The fixed foot of a floor-mounted robot arm. Heights are from the floor; X runs from the turning axis toward the front corner.

- Floor: eight M24 anchors, two on each side that faces 45° off X, 384 mm out and ±85 mm along; two 20 mm pin holes, 398 mm out at 45° and 225°.
- Turning reducer: seat at 228 mm, 340 mm pilot, sixteen M16 on a 305 mm circle, screwed from below, and an 8 mm dowel at X 152.5; oil-tight, with an M12 × 1.5 drain from below at X 72.
- A 484 mm ring turns above 236 mm; the heads of its twenty M16 screws, on a 446 mm circle, hang down to 220 mm.
- Cable tube, 120 mm outside, standing on the axis from 204 mm up.
- End stop: six M12 at X −292, 40 mm apart, height 204 mm; takes 34 kN sideways.
- Zeroing post: two M5 at X 259, Y ±18, height 204 mm.
- Connector box: four M8 at X −420 ±36, Y ±60, height 36 mm; cables enter from it, and four 8 mm hoses beside it.
- Earth lead: M6 in the underside of the roof, at X −220.
- Overturning moment 31 kN m, torque 10 kN m.
- Can be lifted by fork-lift.
- 300 a year.

The base must pass 31 kN m from a 305 mm screw circle out to anchors on a 786 mm circle: 4 × 31 / (8 × 0.786) = 20 kN per M24 at most. A hollow, flared box does this, and ductile iron cast in sand with a core gives it in one piece at 300 a year.

The roof is 20 mm thick and 48 mm under the reducer, where the screw heads are sunk from below. Four openings of 256 × 80 mm take the forks, and a fifth at the rear takes the cables. They leave posts that the roof bends, so the wall grows inward from about 18 mm near the foot to 30 mm under the roof. The two narrow rear posts get more.

Raised pads carry the end stop and the box, so only small areas are milled. The reducer's seat has an O-ring groove, and a radial slot for its dowel, because the pilot already centres it.

The part in build123d (millimetres):

```python
"""Base."""

import math
from collections import namedtuple
from functools import cache
from build123d import *

UP = (0, 0, 1)
DOWN = (0, 0, -1)
LEFT = (0, 1, 0)
FRONT = (1, 0, 0)
BACK = (-1, 0, 0)
CUT = Mode.SUBTRACT


def face(way, x=0, y=0, z=0):
    """The plane through a point that looks the given way."""
    return Plane((x, y, z), LEFT if way[0] else FRONT, way)


def polar(r, angle):
    return r * math.cos(math.radians(angle)), r * math.sin(math.radians(angle))


def ring(count, pcd, start=0):
    return [polar(pcd / 2, start + 360 * k / count) for k in range(count)]


def grid(x, y):
    return [(x, y), (-x, y), (-x, -y), (x, -y)]


def radial(plane, r, angle):
    """The plane that looks outward from a round of radius r about the given plane's axis."""
    out = plane.from_local_coords(polar(1, angle)) - plane.origin
    return Plane(plane.origin + out * r, plane.z_dir, out)


Ring = namedtuple("Ring", "count pcd m start fan", defaults=[0, 0])
Bearing = namedtuple("Bearing", "bore outside width")
Reducer = namedtuple("Reducer", "length flange_d flange pilot tail race carrier bore case_bolts carrier_bolts crank_r sun", defaults=[0, 0])
Holes = namedtuple("Holes", "plane points kind d depth sink pitch", defaults=[None, None])
Seat = namedtuple("Seat", "plane steps faced lift", defaults=[0, 6])
Flat = namedtuple("Flat", "plane length width radius lift")
Groove = namedtuple("Groove", "plane bore")
Slot = namedtuple("Slot", "plane d depth")
CENTRE = [(0, 0)]


def spots(bolts):
    if bolts.fan:
        group = bolts.count // 2
        return [polar(bolts.pcd / 2, side + bolts.fan * (k - (group - 1) / 2)) for side in (0, 180) for k in range(group)]
    return ring(bolts.count, bolts.pcd, bolts.start)


def passed(plane, bolts, depth, sink=0):
    return Holes(plane, spots(bolts), "clear", CLEAR[bolts.m], depth, (SINK[bolts.m], sink) if sink else None)


def dowel_spot(reducer):
    return polar(reducer.carrier_bolts.pcd / 2, 90 if reducer.carrier_bolts.fan else 0)


def slotted(plane, spot, centre, d, depth):
    """A pilot or a first dowel centres the piece and this pin only sets its angle, so the slot points at that centre"""
    spot, centre = plane.from_local_coords(spot), plane.from_local_coords(centre)
    return Slot(Plane(spot, spot - centre, plane.z_dir), d, depth)


def dowel_slot(plane, reducer):
    return slotted(plane, dowel_spot(reducer), *CENTRE, DOWEL_D, DOWEL_DEPTH)


def oil_hole(plane, depth):
    return Holes(plane, CENTRE, "nut", PLUG_D, depth, pitch=FINE)


def earth_hole(plane):
    return Holes(plane, CENTRE, "tap", 6, 10)  # its face is left bare of paint


PITCH = {3: 0.5, 4: 0.7, 5: 0.8, 6: 1, 8: 1.25, 10: 1.5, 12: 1.75, 16: 2, 24: 3}
CLEAR = {3: 3.4, 4: 4.5, 5: 5.5, 6: 6.6, 8: 9, 10: 11, 12: 13.5, 16: 17.5, 24: 25}
SINK = {4: 8, 5: 10, 6: 11, 8: 15, 10: 18, 12: 20, 16: 26}
FINE = 1.5  # pitch of plug and port threads
SLIP = 0.04
PRESS = 0.03
STOCK, DRAFT, LEAD = 4, 2, 1  # on castings: machining stock, draft, lead-in chamfer
POINT_ANGLE = 118
DOWEL_D = 8
DOWEL_L = 16
PLUG_D = 12
DOWEL_DEPTH, SLOT_PLAY = DOWEL_L / 2 + 1, (2, SLIP / 2)  # play of a pin along and across its slot
CORD, CORD_DEPTH, CORD_WIDTH = 3, 2.5, 4  # O-ring and its groove
CARRIER_CORD = 170
FIXTURE_D = 6.6  # holes that hold a casting on the machine table
R1 = Reducer(105, 484, (8, 34), 400, 388, 372, 340, 144, Ring(20, 446, 16), Ring(16, 305, 16, 11.25), 115, 140)
CARRIER_SINK = 6
TUBE_SEAL = Bearing(120, 140, 10)
FOOT_Z, FOOT = (6, 32), (415, 490, 490)  # distance of the sides, of the corners and of the rear corner
BASE_ROWS = [(30, 385, 450, 335), (175, 318, 375, 330), (200, 290, 345, 325)]  # height, then as FOOT
BASE_WALL, BASE_CEILING, BASE_TOP, COLLAR_D = 16, 180, 228, 400
BASE_TOP_WALL, BASE_HAUNCH, REAR_POST_EXTRA = 26, (14, 16), 18
BASE_WINDOW, BASE_WINDOW_Z, FOOT_PAD = (256, 80, 26), 124, (62, 300)
CABLE_WAY, CABLE_WAY_Z = (200, 100, 40), 112  # takes the cables from the connector box, and beside them the hoses
ANCHOR_AT, ANCHOR_SPAN, ANCHOR_Z, ANCHOR_D = 384, 85, 30, 54
SIDES = (45, 135, 225, 315)
ANCHORS = Holes(face(UP, z=ANCHOR_Z), [tuple(Vector(ANCHOR_AT, s * ANCHOR_SPAN).rotate(Axis.Z, a))[:2] for a in SIDES for s in (-1, 1)], "clear", CLEAR[24], ANCHOR_Z)
TUBE_D, TUBE_BORE, TUBE_Z = TUBE_SEAL.bore, 112, (204, 471)
GUIDE_X, GUIDE_Z, GUIDE = -292, 204, (45, 290, 55)  # sliding stop of A1
BASE_BOLTS = passed(face(DOWN, z=BASE_CEILING), R1.carrier_bolts, BASE_TOP - BASE_CEILING, 13)
GUIDE_TAPS = Holes(face(UP, GUIDE_X, 0, GUIDE_Z), [(0, 40 * (k - 2.5)) for k in range(6)], "tap", 12, 21)
BOX_Z = 36
BOX_TAPS = Holes(face(UP, -420, 0, BOX_Z), grid(36, 60), "tap", 8, 16)
BASE_SEATS = [Seat(face(UP, z=BASE_TOP + CARRIER_SINK), [(R1.carrier, CARRIER_SINK), (TUBE_D - 3 * PRESS, BASE_TOP + CARRIER_SINK - TUBE_Z[0]), (TUBE_BORE, 60)], COLLAR_D + 8)]
BASE_FLATS = [Flat(GUIDE_TAPS.plane, 56, GUIDE[1] + 12, 12, 6), Flat(BOX_TAPS.plane, 124, 164, 12, 6)]
ANCHOR_SEATS = [Seat(face(UP, x, y, ANCHOR_Z), [], ANCHOR_D, 2.5) for x, y in ANCHORS.points]
BASE_PINS = Holes(face(UP, z=FOOT_Z[1]), [polar(398, a) for a in SIDES[::2]], "clear", 20, FOOT_Z[1])
BASE_FIXTURE = Holes(face(UP, z=FOOT_Z[1]), [polar(474, a + s) for a in (0, 90, 180, 270) for s in (-12, 12)], "clear", FIXTURE_D, FOOT_Z[1] - FOOT_Z[0])
BASE_GROOVE, BASE_EARTH = Groove(face(UP, z=BASE_TOP), CARRIER_CORD), earth_hole(face(DOWN, -220, 0, BASE_CEILING))
BASE_DRAIN = oil_hole(face(DOWN, R1.bore / 2, 0, BASE_CEILING), BASE_TOP - BASE_CEILING)
BASE_HOLES = [ANCHORS, BASE_PINS, BASE_BOLTS, GUIDE_TAPS, BOX_TAPS, BASE_DRAIN, BASE_EARTH]
BASE_SLOT = dowel_slot(BASE_GROOVE.plane, R1)
RING_D = R1.flange_d
GAUGE_GAP = 1
GAUGE_REACH = 26
GAUGE_FOOT = (20, 48)
GAUGE_SPOTS = [(0, -18), (0, 18)]
GAUGE_BACK = GAUGE_GAP + GAUGE_REACH - GAUGE_FOOT[0] / 2
A1_GAUGE_TAPS = Holes(face(UP, RING_D / 2 + GAUGE_BACK, 0, GUIDE_Z), GAUGE_SPOTS, "tap", 5, 12)
BASE_FLATS += [Flat(A1_GAUGE_TAPS.plane, 40, 68, 12, 6)]
BASE_HOLES += [A1_GAUGE_TAPS]


def outline(corners):
    """A polygon; a corner with a third number is rounded to that radius."""
    with BuildSketch() as sketch:
        turning = sum(a[0] * b[1] - a[1] * b[0] for a, b in zip(corners, [*corners[1:], corners[0]]))
        Polygon(*[c[:2] for c in corners[::1 if turning > 0 else -1]], align=None)
        for x, y, radius in (c for c in corners if len(c) > 2):
            fillet(sketch.vertices().sort_by_distance((x, y, 0))[0], radius)
    return sketch.sketch


def oblong(length, width, radius=0, at=(0, 0)):
    with BuildSketch() as sketch:
        with Locations(at):
            RectangleRounded(length, width, radius) if radius else Rectangle(length, width)
    return sketch.sketch


def discs(d, points=CENTRE):
    with BuildSketch() as sketch:
        with Locations(*points):
            Circle(d / 2)
    return sketch.sketch


def pull(sketch, start, end, plane=Plane.XY, mode=Mode.ADD, draft=0):
    """Extrudes a sketch along the plane's axis; with draft it narrows on the way."""
    way = plane.z_dir * math.copysign(1, end - start)
    faces = [f if f.normal_at().dot(way) > 0 else -f for f in (plane.offset(start) * sketch).faces()]
    return extrude(faces, abs(end - start), dir=way, taper=draft, mode=mode)


def blend(body, radius):
    """Rounds the corners in which the last feature meets the body."""
    fillet(body.edges(Select.NEW).sort_by(SortBy.LENGTH), radius)


def chamfered(corners):
    """Replaces each corner that has a third number by a chamfer of that size."""
    points = []
    for k, corner in enumerate(corners):
        here = Vector(*corner[:2])
        beside = [Vector(*corners[j % len(corners)][:2]) for j in (k - 1, k + 1)]
        points += [tuple(here + (p - here).normalized() * corner[2])[:2] for p in beside] if len(corner) > 2 and corner[2] else [corner[:2]]
    return points


def spin(section, plane=Plane.XY, mode=Mode.ADD, arc=(0, 360)):
    """Revolves a half section (radius, height) about the plane's axis."""
    out = plane.x_dir.rotate(Axis((0, 0, 0), plane.z_dir), arc[0])
    return revolve((Plane(plane.origin, out, out.cross(plane.z_dir)) * section).faces(), Axis(plane.origin, plane.z_dir), arc[1] - arc[0], mode=mode)


def turn(profile, plane=Plane.XY, mode=Mode.ADD):
    """Revolves corners (radius, height, chamfer)."""
    points = chamfered(profile)
    return spin(outline([p for k, p in enumerate(points) if math.dist(p, points[k - 1]) > 1e-6]), plane, mode)


def hole_sizes(holes):
    """Diameter of the drill, and how deep its full diameter goes."""
    pitch = holes.pitch or PITCH.get(holes.d, 0)
    d = {"clear": holes.d, "ream": round(holes.d - 0.1, 1)}.get(holes.kind, round(holes.d - pitch + 0.01, 1))
    return d, holes.depth + {"tap": 2 * pitch, "ream": 1}.get(holes.kind, 0)


def drill(*patterns):
    cutters = []
    for holes in patterns:
        d, depth = hole_sizes(holes)
        d = holes.d if holes.kind == "ream" else d
        mouth, floor = holes.sink or (holes.d, -1)
        profile = [(0, 1), (mouth / 2, 1), (mouth / 2, -floor), (holes.d / 2, -floor), (holes.d / 2, -holes.depth)]
        point = d / 2 / math.tan(math.radians(POINT_ANGLE / 2))
        profile += [(d / 2, -holes.depth), (d / 2, -depth), (0, -depth - point)] if depth > holes.depth else [(0, -depth)]
        cutter = turn(profile, mode=Mode.PRIVATE)
        cutters += [holes.plane.location * Pos(*p) * cutter for p in holes.points]
    add(cutters, mode=CUT)


def bore(*seats):
    for seat in seats:
        profile, top = [(0, seat.lift), (seat.faced / 2, seat.lift), (seat.faced / 2, 0)] if seat.faced else [(0, 0)], 0
        for d, depth in seat.steps:
            profile += [(d / 2 + LEAD, -top), (d / 2, -top - LEAD), (d / 2, -depth)]
            top = depth
        turn([*profile, (0, -top)], seat.plane, CUT)


def level(*flats):
    for flat in flats:
        pull(oblong(flat.length, flat.width, flat.radius), 0, flat.lift, flat.plane, CUT)


def groove(*grooves):
    for plane, d in grooves:
        pull(discs(d + CORD + CORD_WIDTH) - discs(d + CORD - CORD_WIDTH), 0, -CORD_DEPTH, plane, CUT)


def slot_outline(d):
    with BuildSketch() as sketch:
        SlotOverall(d + SLOT_PLAY[0], d + SLOT_PLAY[1])
    return sketch.sketch


def slot(*slots):
    for plane, d, depth in slots:
        pull(slot_outline(d), 0, -depth, plane, CUT)


def cored(*seats):
    """The room that the core keeps open in each large bore, less the machining stock."""
    for seat in seats:
        profile, top = [(0, 2 * STOCK)], 2 * STOCK
        for d, depth in seat.steps:
            profile += [(d / 2 - STOCK, top), (d / 2 - STOCK, STOCK - depth)]
            top = STOCK - depth
        turn([*profile, (0, top)], seat.plane)


def base_plan(side, corner, rear, inset=0):
    span, corners = (side - inset) * math.sqrt(2), []
    for angle in (0, 90, 180, 270):
        reach = (rear if angle == 180 else corner) - inset
        corners += [(*tuple(Vector(reach, s * (span - reach)).rotate(Axis.Z, angle))[:2], 50 - inset) for s in (-1, 1)]
    return outline(corners)


@cache
def base_skin():
    with BuildPart() as skin:
        pull(base_plan(*FOOT), *FOOT_Z, draft=DRAFT)
        loft([Pos(Z=z) * base_plan(*plan) for z, *plan in BASE_ROWS], ruled=True)
        blend(skin, 8)
        top = BASE_TOP + CARRIER_SINK + STOCK
        spin(outline([(0, 195), (270, 195), (COLLAR_D / 2 + 2, 208, 8), (COLLAR_D / 2, top), (0, top)]))
        for flat, deep in zip(BASE_FLATS, (38, 26, 12)):  # pads for the sliding stop, the connector box and the gauge post
            pull(oblong(flat.length - 6, flat.width - 6, 10), -deep, STOCK, flat.plane, draft=DRAFT)
        for angle in SIDES:
            pull(Rot(Z=angle) * oblong(*FOOT_PAD, 12, (ANCHOR_AT - 2, 0)), FOOT_Z[0], -STOCK, draft=DRAFT)
        pull(discs(ANCHOR_D + 2, ANCHORS.points), FOOT_Z[1], 130, mode=CUT, draft=-2 * DRAFT)  # room for the anchor nuts
    return skin.part


@cache
def base_room():
    with BuildPart() as room:
        (_, *foot), (_, side, corner, rear) = BASE_ROWS[:2]
        shoulder = side, corner, rear - REAR_POST_EXTRA
        rows = [(-2 * STOCK, foot, 38), (FOOT_Z[1], foot, 38), (FOOT_Z[1] + 20, foot, BASE_WALL + 12),
                (BASE_CEILING - BASE_HAUNCH[0], shoulder, BASE_TOP_WALL), (BASE_CEILING, shoulder, BASE_TOP_WALL + BASE_HAUNCH[1])]
        loft([Pos(Z=z) * base_plan(*plan, inset) for z, plan, inset in rows], ruled=True)
        pull(discs(ANCHOR_D + 26, ANCHORS.points), -3 * STOCK, 100, mode=CUT)
        for angle in SIDES:  # fork-lift windows
            pull(oblong(BASE_WINDOW[1], BASE_WINDOW[0], BASE_WINDOW[2]), 270, 380, radial(face(UP, z=BASE_WINDOW_Z), 0, angle))
        pull(oblong(*CABLE_WAY), 270, 345, face(BACK, z=CABLE_WAY_Z))
        cored(*BASE_SEATS)
    return room.part


with BuildPart() as base:
    add(base_skin())
    add(base_room(), mode=CUT)
    split(bisect_by=Plane.XY)
    bore(*BASE_SEATS, *ANCHOR_SEATS)
    level(*BASE_FLATS)
    groove(BASE_GROOVE)
    slot(BASE_SLOT)
    drill(*BASE_HOLES, BASE_FIXTURE)

result = base.part
```
